The cable to a rover's rear axle plugs into an M12 panel socket on the hull's rear wall, which is 1.6 mm plastic sheet. This part sits outside on that wall, round its 12.2 mm hole, and must offer the socket's 19 mm sealing washer a flat seat 3 mm off the wall. The socket's thread is 13 mm long, and its 2.5 mm nut goes on inside the hull. The wall is flat for 20 mm round the hole's centre. A snagged cable may pull sideways with 50 N, 39 mm above the seat, outdoors in dust and splashes. The team builds five rovers a year, with one of these in each.

Thin sheet gives way first at the edge of whatever is levered against it, so the foot is made wide. The pull makes 50 x 42 = 2,100 N mm at the wall. Over a 34 mm foot that presses the edge with about 2,100/17 = 124 N; the socket's own 19 mm flange would press with about 205 N.

From the foot's 0.8 mm rim the boss slopes up to a flat top 21.6 mm across, enough for the washer. The 12.5 mm bore clears the thread. The underside lies 0.2 mm off the wall to leave room for adhesive. Wall, boss, squeezed washer and nut take about 8 mm of the 13 mm thread.

For five a year it is printed in PA12 powder and dyed, with no tool to pay for.

The model, in CadQuery:

```python
"""Socket boss."""

import cadquery as cq

PANEL_HOLE = 12.2  # the wall's hole for the M12 socket
BOSS_H, BOSS_GLUE = 3, 0.2
SOCKET_BOSS = [(PANEL_HOLE + 0.3, BOSS_GLUE), (34, BOSS_GLUE), (34, 1), (25, BOSS_H), (PANEL_HOLE + 0.3, BOSS_H)]

result = (
    cq.Workplane("XZ")
    .polyline([(d / 2, z) for d, z in SOCKET_BOSS])
    .close()
    .revolve(360, (0, 0, 0), (0, 1, 0))
    .faces(">Z")
    .edges(cq.selectors.RadiusNthSelector(-1))
    .fillet(8)
)
```
